The forearm of our bench robot has a 16 mm gap between a bent bracket's flat web and the next piece outward. Four equal pieces, stacked, are to fill it. You are designing that piece, at 2,000 a year.

Take the forearm's centreline as datum, y across and z up. Four M2.5 screws clamp the stack to the web at (±18.8, ±10.5). Four longer ones run right through at (±8, 0) and (0, ±8). The web is 52 mm across over its bends, 44 mm of it flat, and 28 mm high. A motor lead passes below; leave it the room from 16 mm under the centreline.

About 1.2 N m of bending in the vertical plane crosses the stack at full payload. The arm works in dry rooms.

Four pieces in 16 mm makes each one 4 mm thick, which is a stock sheet. Black ABS, laser-cut, is light and needs no tooling. The screws carry the pull and the plates only the squeeze: with the lower edge as pivot, 1.2 N m loads each upper corner screw with about 1,200 / (2 × 24) = 25 N.

The outline is 46 × 27 mm with 1 mm corners. It stays inside the web's outline, overhangs the flat by 1 mm a side, and ends 2.5 mm above the lead's room. Height matters most, because it sets the lever against bending. The width leaves 2.7 mm beside the corner holes.

All eight screw holes are 2.9 mm, so the long screws still slide through when the plates are stacked. An 8 mm bore goes through the centre. The piece is symmetrical and can't be fitted the wrong way round.

The model, in CadQuery:

```python
"""Stack plate, laid flat: x is the brief's y (across), y is its z (up), and z runs along the forearm from one face of the plate."""

import cadquery as cq

PLATE = 4
CLEAR = {2: 2.4, 2.5: 2.9, 3: 3.4}  # clearance holes, ISO 273 medium
STACK = (46, 27)
STACK_HOLES = (37.6, 21)
STACK_CIRCLE, STACK_BORE = 16, 8  # diameters: the circle of the four long screws, and the centre bore

plate = (
    cq.Workplane("XY")
    .box(*STACK, PLATE, centered=(True, True, False))
    .edges("|Z")
    .fillet(1)
    .faces(">Z")
    .workplane()
    .hole(STACK_BORE)
    .rarray(*STACK_HOLES, 2, 2)
    .hole(CLEAR[2.5])
    .polarArray(STACK_CIRCLE / 2, 0, 360, 4)
    .hole(CLEAR[2.5])
)

result = plate
```
